Hollow shaft of a robot joint's motor. Positions from its gear end, in mm.

Outside it carries:
- gear cam: 50 bore, 0 to 3, four M4 screws on 40;
- oil seal 50 × 62, 4 to 9;
- ball bearing 50 × 65 × 7, 11 to 18, preloaded toward the motor with 110 N;
- rotor, 58 bore, 25.5 to 47.5, bonded;
- ball bearing 40 × 52 × 7 from 56.5, held both ways, with a 0.5 shim and a 0.8 retaining ring behind it;
- brake disc, 67 to 70, bore 39 with two flats 36 apart, which slides;
- encoder ring, 35 bore, 83.6 to 87.6, on set screws.

Inside, a 25 tube turns slowly with the joint. It needs a seal 25 × 32 × 4 at the gear end and a bearing 25 × 32 × 4 from 79.6.

Torque 3 N·m, peak 6.7, brake 8; 3,200 rpm. Grease at the gear end only. 600 a year.

Strength hardly matters: 8 N·m at the brake disc's flats, where the wall is down to 3 mm, gives under 2 MPa. The seal decides the material. Its lip runs at π × 0.05 × 3,200 / 60 = 8.4 m/s and would groove soft metal, so I turn the shaft from 42CrMo4, harden the track and grind it.

Cam, seal and front bearing share one 50 mm journal, ground in one pass, so the cam runs true to the bearing. A 61 mm collar stops the rotor. Behind it the diameters only fall, 58, 42, 40, 39 and 35 mm, so rotor, bearing, disc and encoder ring slide on from the rear.

The bearing journals are 0.012 mm oversize for a light press. Two milled flats drive the brake disc and let it slide.

The 30 mm bore clears the tube by 2.5 mm all round, and opens to 32 mm at each end for seal and bearing. Under the encoder ring that leaves a 1.5 mm wall, enough where no torque passes.

CAD program (build123d, mm):

```python
"""Elbow motor shaft. z = 0 is the joint's output face; the shaft's gear end lies at z = 55."""

from dataclasses import dataclass
from functools import cache
from typing import NamedTuple
from build123d import *

BAND_T = 2
PILOT_FIT = 0.015
SLIP = 0.04
LOOSE = 0.14
BEARING_PRESS = 0.012
GLUE = 0.04
SKIRT_WALL = 2
RELIEF = 0.5
CLAMP_NIP = 0.02
BEARING_SHIM = 0.5
RING_SHOULDER = 0.8  # a shoulder under the outer ring of a thin ball bearing
LEAD_IN = 0.5
SHIM_T = 0.2
SPRING_ROOM = 1
BOARD_T = 1.6
BOARD_GAP = 8
SCALE_GAP = 1.4
SCALE_T = 4
SCALE_LIP_ROOM = 1
PITCH = {2: 0.4, 2.5: 0.45, 3: 0.5, 4: 0.7, 5: 0.8, 6: 1, 8: 1.25, 10: 1.5, 12: 1.75}


class Bolts(NamedTuple):
    """A circle of screws."""
    count: int
    m: float
    length: float
    circle: float
    start: float = 0

    @property
    def angles(self):
        return [self.start + 360 * k / self.count for k in range(self.count)]


class Ring(NamedTuple):
    """A bought ring: bearing, seal, stator, rotor, brake."""
    bore: float
    d: float
    width: float
    grams: float = 0


@dataclass(eq=False)
class Rear:
    """Shaft seats, brake, encoders and board outlines. The elbow shares them with the large joints."""
    name: str
    front_bearing: Ring
    rear_bearing: Ring
    tube_bearing: Ring
    clip: Ring  # retaining ring behind the rear bearing, as it sits in its groove
    spring: tuple  # wave spring: thickness, free height, newtons as fitted
    shaft_seal: Ring
    tube_seal: Ring
    brake: Ring
    brake_torque: float
    shaft_bore: float
    brake_seat: float
    brake_flats: float
    scale_seat: float
    scale_d: float
    poles: tuple  # master track of the encoder rings: pole pairs, and the pole width that the read head asks
    tube_bore: float
    sleeve_d: float
    plate_d: float
    plate_t: float
    plate_screw_z: float
    plate_screws: Bolts
    wave_screws: Bolts
    brake_screws: Bolts
    pillar_r: float
    pillar: float
    lead_hole: float
    loom_d: float
    grommet: float  # height of the grommet's tongue over the board's underside
    board_d: float
    board_bore: float
    loom_notch: float  # where the board's edge is cut back for the loom
    window: float
    sockets: dict  # x, y and turn of each socket on the drive board


LARGE_REAR = Rear(
    "Large", front_bearing=Ring(50, 65, 7, 52), rear_bearing=Ring(40, 52, 7, 33), tube_bearing=Ring(25, 32, 4, 7), clip=Ring(38.5, 43, 0.8, 1.8),
    spring=(0.6, 2.5, 110), shaft_seal=Ring(50, 62, 5, 11), tube_seal=Ring(25, 32, 4, 3),
    brake=Ring(42, 94, 19, 720), brake_torque=8, shaft_bore=30, brake_seat=39, brake_flats=36, scale_seat=35, scale_d=56, poles=(64, 1.28), tube_bore=22,
    sleeve_d=124, plate_d=117, plate_t=9, plate_screw_z=3.5, plate_screws=Bolts(4, 4, 10, 124, 45), wave_screws=Bolts(4, 4, 12, 40, 45),
    brake_screws=Bolts(3, 4, 25, 85, 30), pillar_r=52.5, pillar=25, lead_hole=10, loom_d=8, grommet=24, board_d=132, board_bore=24, loom_notch=58, window=18,
    sockets={"J1": (38, 12, 0), "J2": (38, 26, 180), "J3": (25, -14, 0), "J4": (25, -30, 0), "J5": (0, 45.2, 0), "J6": (-44, -21, 115), "J7": (-4, -50, 90),
             "J8": (-46, 32, 30), "J9": (40, -16, 0), "J10": (40, -30, 0)})
WRIST_REAR = Rear(
    "Wrist", front_bearing=Ring(30, 37, 4, 8), rear_bearing=Ring(30, 37, 4, 8), tube_bearing=Ring(15, 21, 4, 4), clip=Ring(28.8, 32, 0.55, 0.6),
    spring=(0.4, 1.7, 30), shaft_seal=Ring(30, 37, 3, 2), tube_seal=Ring(15, 19, 3, 1),
    brake=Ring(28, 54, 12, 150), brake_torque=1, shaft_bore=17, brake_seat=27, brake_flats=25, scale_seat=24, scale_d=34, poles=(32, 1.5), tube_bore=12,
    sleeve_d=75, plate_d=70, plate_t=7, plate_screw_z=3, plate_screws=Bolts(4, 3, 8, 75, 10), wave_screws=Bolts(4, 2.5, 8, 24, 45),
    brake_screws=Bolts(3, 2.5, 16, 47, 30), pillar_r=31, pillar=18, lead_hole=6, loom_d=5.4, grommet=11, board_d=86, board_bore=13, loom_notch=39, window=13,
    sockets={"J1": (27, 14, 270), "J2": (-19, 12, 180), "J3": (29, -14, 90), "J4": (-3, -14, 0), "J5": (0, 29, 0), "J6": (-24, -11, 115), "J7": (1, -31, 90),
             "J8": (-27, 23, 30), "J9": (24.5, -27.5, 90), "J10": (-15, -3, 90)})


@dataclass(eq=False)
class Size:
    """One joint size. z runs from the housing's output face to the cap; the branch points along x."""
    name: str
    radius: float
    front: float  # output face to the branch's axis
    top: float  # branch's axis to the top of the cap
    shoulder: float  # rounding of the cap
    rim: float  # branch's axis to the slanted rim
    slant: float
    reach: float  # where the branch becomes round
    crest: float  # flare of the branch into the barrel
    recess: float
    cap_screws: Bolts
    cap_bore: tuple  # counterbore: diameter, depth under the top
    wall: float
    cap_wall: float
    cap_pillars: tuple
    lug: float
    spigot_d: float
    spigot: float
    seam_screws: Bolts
    flange_rim: float
    flange_face: float
    sink: float
    bearing: Ring
    pilot_d: float  # where the drive case grips the outer ring
    output_seal: Ring
    lands: tuple  # the flange bears on the inner ring within the first diameter, the case on the outer ring beyond the second
    bearing_screws: Bolts
    flange_screws: Bolts
    case_flange: float
    case_d: float
    seat: float
    gear_size: int
    ratio: int
    gear: Ring  # cup diameter, rigid ring diameter and width
    gear_grams: tuple  # rigid ring, cup, wave generator
    gear_length: float
    ring_screws: Bolts
    boss: Ring
    boss_z: float
    cup_screws: Bolts
    wave_web: float
    stator: Ring
    rotor: Ring
    stack: float
    motor_torque: float
    amps: float
    rated: float
    peak: float
    speed: float
    rear: Rear

    def __post_init__(self):
        r = self.rear
        self.height = self.front + self.top
        self.band_r = self.radius - BAND_T
        self.collar_r = (self.spigot_d / 2 + self.band_r) / 2
        self.flange_r = self.pilot_d / 2 + SKIRT_WALL
        self.seat_r = self.flange_r + LOOSE / 2
        self.hub_z = self.boss_z - SHIM_T
        self.case_z = self.sink + self.bearing.width
        self.output_seal_z = self.case_z + RELIEF + self.output_seal.width  # its lip's side
        self.seat_z = self.case_z + self.case_flange
        self.wall_z = self.boss_z + self.gear_length  # the bulkhead between gear and motor
        self.shaft_z = self.wall_z - 4
        self.spring_z = self.wall_z + r.shaft_seal.width + 1
        self.front_bearing_z = self.spring_z + SPRING_ROOM
        self.motor_z = self.front_bearing_z + r.front_bearing.width
        self.stator_z = self.motor_z + 1
        self.rotor_z = self.stator_z + (self.stator.width - self.rotor.width) / 2
        self.plate_z = self.stator_z + self.stator.width + 1
        self.brake_z = self.plate_z + r.plate_t
        self.clip_z = self.brake_z + CLAMP_NIP
        self.shim_z = self.clip_z - BEARING_SHIM
        self.rear_bearing_z = self.shim_z - r.rear_bearing.width
        self.reader_z = self.brake_z + r.pillar
        self.motor_scale_z = self.reader_z - SCALE_GAP - SCALE_T
        self.shaft_end = self.motor_scale_z + SCALE_T - (SCALE_LIP_ROOM if r is WRIST_REAR else 0)
        self.tube_bearing_z = self.motor_scale_z - r.tube_bearing.width
        self.output_scale_z = self.reader_z + BOARD_T + SCALE_GAP
        self.board_z = self.reader_z + BOARD_T + BOARD_GAP
        self.cap_screw_z = self.height - self.cap_bore[1]
        self.cap_boss_z = self.cap_screw_z - self.cap_wall


ELBOW = Size(
    "Elbow", radius=88, front=94, top=108, shoulder=38, rim=43.5, slant=31, reach=102, crest=3.5, recess=56, cap_screws=Bolts(4, 4, 10, 152, 45), cap_bore=(7.6, 17),
    wall=6, cap_wall=3, cap_pillars=(20, 85), lug=10, spigot_d=158, spigot=18, seam_screws=Bolts(24, 5, 16, 172, 7.5), flange_rim=12, flange_face=6, sink=3,
    bearing=Ring(108, 168, 20, 1860), pilot_d=164, output_seal=Ring(125, 138, 5, 20), lands=(133, 143),
    bearing_screws=Bolts(12, 5, 30, 156, 15), flange_screws=Bolts(12, 6, 20, 120), case_flange=7, case_d=144, seat=12,
    gear_size=40, ratio=160, gear=Ring(102, 135, 17), gear_grams=(750, 360, 590), gear_length=53, ring_screws=Bolts(16, 6, 25, 120), boss=Ring(32, 64, 13), boss_z=6,
    cup_screws=Bolts(8, 10, 25, 50), wave_web=6, stator=Ring(80, 115, 35, 820), rotor=Ring(58, 78.6, 22, 325), stack=20,
    motor_torque=3, amps=21, rated=360, peak=802, speed=120, rear=LARGE_REAR)
FLIP = Rot(180, 0, 0)


def axial(bolts, z, down=False):
    """Places on a screw circle; their heads look up, or down."""
    return [Rot(0, 0, a) * Pos(bolts.circle / 2, 0, z) * (FLIP if down else Location()) for a in bolts.angles]


def half_section(*corners):
    """Section of a round piece from corners (r, z). A third number chamfers the corner, or rounds it if negative."""
    with BuildSketch(Plane.XZ) as section:
        Polygon(*[c[:2] for c in corners], align=None)
        for r, z, size in (c for c in corners if len(c) == 3):
            corner = section.vertices().sort_by_distance((r, z, 0))[0]
            chamfer(corner, size) if size > 0 else fillet(corner, -size)
    return section.sketch


def turned(section):
    with BuildPart() as piece:
        revolve(section, Axis.Z)
    return piece.part


@cache
def tapped_hole(m, depth):
    """A blind thread, with the tap drill two pitches deeper."""
    core, floor = (m - PITCH[m]) / 2, -depth - 2 * PITCH[m]
    return turned(half_section((0, 0), (0, floor - 0.6 * core), (core, floor), (core, -depth), (m / 2, -depth), (m / 2, 0)))


def drill(hole, places):
    """Cuts a hole at each place in the piece that is being built."""
    with Locations(*places):
        add(hole, mode=Mode.SUBTRACT)


def flats_z(size):
    return size.brake_z + disc_z(size.rear) - 0.2


def journals(size):
    """Diameter and ends of the ground seats: front bearing with the seal's track, rear bearing, encoder ring, and the bore for the cable tube's bearing."""
    rear = size.rear
    return ((rear.front_bearing.bore + BEARING_PRESS, size.shaft_z, size.motor_z), (rear.rear_bearing.bore + BEARING_PRESS, size.rear_bearing_z, flats_z(size) - 0.2),
            (rear.scale_seat - PILOT_FIT, size.motor_scale_z, size.shaft_end),
            (rear.tube_bearing.d - BEARING_PRESS, size.tube_bearing_z, size.shaft_end))


def clip_groove(size):
    """Diameter and ends of the retaining ring's groove."""
    return size.rear.clip.bore, size.clip_z - 0.05, size.clip_z + size.rear.clip.width


def motor_shaft_section(size, stock=0):
    """Seats of wave generator, seal, front bearing, rotor, rear bearing, brake disc and encoder ring; inside, of the cable tube's seal and bearing."""
    rear = size.rear
    front, back, scale, inner = (d / 2 + side * stock for (d, *_), side in zip(journals(size), (1, 1, 1, -1)))
    rotor, back_end = (size.rotor.bore - GLUE) / 2, journals(size)[1][2]
    brake, bore, seal = (rear.brake_seat - SLIP) / 2, rear.shaft_bore / 2, rear.tube_seal.d / 2
    collar, end, seal_z = size.rotor.bore / 2 + 1.5, size.shaft_end, size.shaft_z + rear.tube_seal.width
    step, shoulder = 1 - stock, rear.tube_bearing.d / 2 - RING_SHOULDER
    relief = [(shoulder, size.tube_bearing_z), (shoulder, size.tube_bearing_z - 1), (bore, size.tube_bearing_z - 1)]  # clears the inner ring and the shield
    return half_section((seal, size.shaft_z, 0.3), (front, size.shaft_z, LEAD_IN), (front, size.motor_z), (front + step, size.motor_z),
                        (front + step, size.stator_z), (collar, size.stator_z), (collar, size.rotor_z), (rotor, size.rotor_z),
                        (rotor, size.rotor_z + size.rotor.width, LEAD_IN), (back + step, size.rotor_z + size.rotor.width), (back + step, size.rear_bearing_z),
                        (back, size.rear_bearing_z), (back, back_end, 0.3), (brake, back_end), (brake, size.motor_scale_z, 0.3),
                        (scale, size.motor_scale_z), (scale, end, 0.3), (inner, end, 0.3), (inner, size.tube_bearing_z),
                        *(relief if rear is WRIST_REAR else [(bore, size.tube_bearing_z)]), (bore, seal_z), (seal, seal_z))


def wave_thread(size):
    return size.rear.wave_screws.length - size.wave_web + 1.5


def disc_z(rear):
    """Height of the friction disc in the brake."""
    return round(rear.brake.width / 6)


size = ELBOW

rear = size.rear
with BuildPart() as piece:
    revolve(motor_shaft_section(size), Axis.Z)
    root, z0, z1 = clip_groove(size)
    revolve(half_section((root / 2, z0), (root, z0), (root, z1), (root / 2, z1)), Axis.Z, mode=Mode.SUBTRACT)
    with BuildSketch(Plane.XY.offset(flats_z(size))):  # two flats drive the brake disc
        with Locations((0, rear.brake_flats / 2 + 5), (0, -rear.brake_flats / 2 - 5)):
            Rectangle(rear.brake_seat, 10)
    extrude(amount=rear.pillar, mode=Mode.SUBTRACT)
    drill(tapped_hole(rear.wave_screws.m, wave_thread(size)), axial(rear.wave_screws, size.shaft_z, down=True))

result = piece.part
```
